Wet microscope slides are filed on their short edges in a lift-out carrier inside a lidded tub. Design the carrier. Datum: the tub's flat floor at its inner rear edge.

- 100 places, each for one or two slides of 75 to 76.2 x 25 to 26 x 1 to 1.2 mm.
- A single 1 mm slide should tip so that its top edge travels 20 mm; a little less will do at the ends.
- The tub is 225.6 x 72.1 mm inside at the floor. Its sides and rear lean out 1°, its front 2°.
- The lid's front wall is 228 mm ahead of the datum at the height of the slides' tops. No leaning slide may touch it.
- 20 ml of run-off lies about 1.2 mm deep on the floor; the carrier must stand clear of it and drain every place.
- It is lifted by hand with 200 slides, 11 N.
- Water, detergent, 70% ethanol. 30,000 a year.

A hundred places in 225 mm means two rows of 50. At 4.1 mm pitch, 1.2 mm fins leave 2.9 mm, enough for two 1.2 mm slides.

I mould it in ABS with a straight pull; so many thin fins rule out forming from sheet. The fins are 11.5 mm high, so a 1 mm slide leans about 10° each way and its top travels 25 mm. The foremost are 14.5 mm, because at 11.5 mm the slide behind them would reach the lid. A 3.1 mm front rim also keeps the slides back and marks the front.

Troughs are 26.6 mm wide at the floor, for 26 mm slides. Fins reach in 10 mm from each side and leave a lane with five long drains; the ties between them line up with fins, so no place is blocked. Feet 1.5 mm high clear the run-off.

The hollow centre wall is the grip. In an unbroken row, single slides tipped apart would open a V 9 mm wide there for the fingers, but pairs of 1 mm slides only 5 mm, so the tray couldn't be gripped with all 200 in it. Each row is therefore set in two blocks of 25 places, and the fins are only 1.2 mm thick, with 0.4 mm edge rounds, to make room: 218.5 - 50 x 2.9 - 50 x 1.2 leaves a 13.5 mm finger gap between the blocks, and some 18 mm at the grip between tipped pairs of the thickest slides. Even if the four ties alone carried a trough's outer side, without the end walls, 2.8 N x 16 mm / 4.5 mm³ is only 10 MPa.

The part in build123d (millimetres):

```python
"""Tray, about the middle of its underside, above the feet; x forward, z up.

In the tub this origin lies on the centre line, 111.6 mm ahead of the brief's datum and 1.5 mm above it.
"""

from math import radians, tan
from build123d import *

DRAFT = 0.6
TAPER = tan(radians(DRAFT))
EDGE_R, INNER_R = 0.8, 0.5
PAD_DRAFT = 3  # on feet and drains
LUG_LEG = 9.5
LUG_W = 1.2
TRAY_W, TRAY_H, TRAY_WALL, TRAY_R = 72.2, 25, 1.8, 1
FRONT_RIM = 3.1  # keeps the first slots away from the lid's front wall, and marks the front
TRAY_FLOOR, TRAY_FOOT_H, TRAY_FOOT_SPAN = 1.5, 1.5, (218, 65)  # the feet hold the floor clear of the drips in the base
TROUGH_W, TROUGH_Y = 26.6, 19.2
SLOTS, PITCH = 50, 4.1
FINGER_GAP = 13.5  # between the two blocks of slots in each row, so that a full tray can be gripped by its centre wall
FIN_T, FIN_H, FIN_REACH, FIN_SLOPE = 1.2, 11.5, 10, 4
FIN_R, FIN_EDGE_R = 5.5, 0.4  # shoulder and edges lead the slide in
FRONT_FIN_H = 14.5  # the foremost fins hold the slides behind them off the lid
DRAIN_W, TIE_W = 5.5, 3  # each lane is open under every slot
TIE_FINS = 3, 14  # the ties lie in line with these fins, counted from 0 at the finger gap
TROUGH_L = SLOTS * PITCH + FINGER_GAP
FIN_X = [(FINGER_GAP + FIN_T) / 2 + i * PITCH for i in range(SLOTS // 2)]  # ahead of the finger gap; the fins behind it mirror these
TRAY_L = TROUGH_L + 2 * TRAY_WALL  # at the floor


def corner_ribs(length, width, height):
    """Four L-shaped ribs on z = 0, as feet."""
    with BuildPart() as ribs:
        with BuildSketch():
            Rectangle(length, width)
            Rectangle(length - 2 * LUG_W, width - 2 * LUG_W, mode=Mode.SUBTRACT)
            Rectangle(length - 2 * LUG_LEG, width, mode=Mode.SUBTRACT)
            Rectangle(length, width - 2 * LUG_LEG, mode=Mode.SUBTRACT)
        extrude(amount=height, taper=PAD_DRAFT)
    return ribs.part


def fin_pair(height):
    """Two fins that face each other across a trough, on z = 0; their backs lie in its walls."""
    back, toe = (TROUGH_W + TRAY_WALL) / 2, TROUGH_W / 2 - FIN_REACH
    with BuildPart() as fins:
        with BuildSketch(Plane.YZ) as outline:
            Polygon((toe, 0), (back, 0), (back, height), (toe + height * tan(radians(FIN_SLOPE)), height), align=None)
            fillet(outline.vertices().group_by(Axis.Y)[-1].sort_by(Axis.X)[0], FIN_R)
        extrude(amount=FIN_T / 2, both=True)
        draft(fins.faces().filter_by(Axis.X), Plane.XY, DRAFT)
        roots = fins.faces().sort_by(Axis.Z)[0].edges() + fins.faces().sort_by(Axis.Y)[-1].edges()
        fillet(fins.faces().sort_by(SortBy.AREA)[-2:].edges() - roots, FIN_EDGE_R)
        mirror(about=Plane.XZ)
    return fins.part


front_ties = [*(FIN_X[fin] for fin in TIE_FINS), (TROUGH_L + FIN_T) / 2]  # the last is the end wall
ties = [-x for x in reversed(front_ties)] + front_ties
with BuildPart() as tray:
    # Body and rim
    with BuildSketch():
        RectangleRounded(TRAY_L, 2 * (TROUGH_Y + TRAY_WALL) + TROUGH_W, TRAY_R)
    extrude(amount=TRAY_H, taper=-DRAFT)
    fillet(tray.edges().group_by(Axis.Z)[0], EDGE_R)
    with BuildSketch(Plane.XY.offset(TRAY_H)):
        with Locations((FRONT_RIM / 2, 0)):
            RectangleRounded(TRAY_L + 2 * TRAY_H * TAPER + FRONT_RIM, TRAY_W, TRAY_R)
    extrude(amount=-TRAY_WALL, taper=DRAFT)
    # The centre wall is cored from below
    with BuildSketch():
        RectangleRounded(TROUGH_L, 2 * (TROUGH_Y - TRAY_WALL) - TROUGH_W, TRAY_R)
    extrude(amount=TRAY_H - TRAY_WALL, taper=DRAFT, mode=Mode.SUBTRACT)
    fillet(tray.edges(Select.LAST).group_by(Axis.Z)[-1], INNER_R)
    # Troughs with rounded mouths
    with BuildSketch(Plane.XY.offset(TRAY_FLOOR)):
        with GridLocations(0, 2 * TROUGH_Y, 1, 2):
            RectangleRounded(TROUGH_L, TROUGH_W, EDGE_R)
    extrude(amount=TRAY_H, taper=-DRAFT, mode=Mode.SUBTRACT)
    fillet(tray.edges(Select.LAST).group_by(Axis.Z)[0], INNER_R)
    fillet([edge for wire in tray.faces().sort_by(Axis.Z)[-1].inner_wires() for edge in wire.edges()], EDGE_R)
    # Drains in the lanes between the fins, and feet
    with BuildSketch(Plane.XY.offset(TRAY_FLOOR)):
        for rear, front in zip(ties, ties[1:]):
            with Locations(((rear + front) / 2, 0)), GridLocations(0, 2 * TROUGH_Y, 1, 2):
                RectangleRounded(front - rear - TIE_W, DRAIN_W, EDGE_R)
    extrude(amount=-TRAY_FLOOR, taper=-PAD_DRAFT, mode=Mode.SUBTRACT)
    add(corner_ribs(*TRAY_FOOT_SPAN, -TRAY_FOOT_H))
    # Fins
    with Locations(*[(x, 0, TRAY_FLOOR) for x in [-x for x in FIN_X] + FIN_X[:-1]]), GridLocations(0, 2 * TROUGH_Y, 1, 2):
        add(fin_pair(FIN_H))
    with Locations((FIN_X[-1], 0, TRAY_FLOOR)), GridLocations(0, 2 * TROUGH_Y, 1, 2):
        add(fin_pair(FRONT_FIN_H))

result = tray.part
```
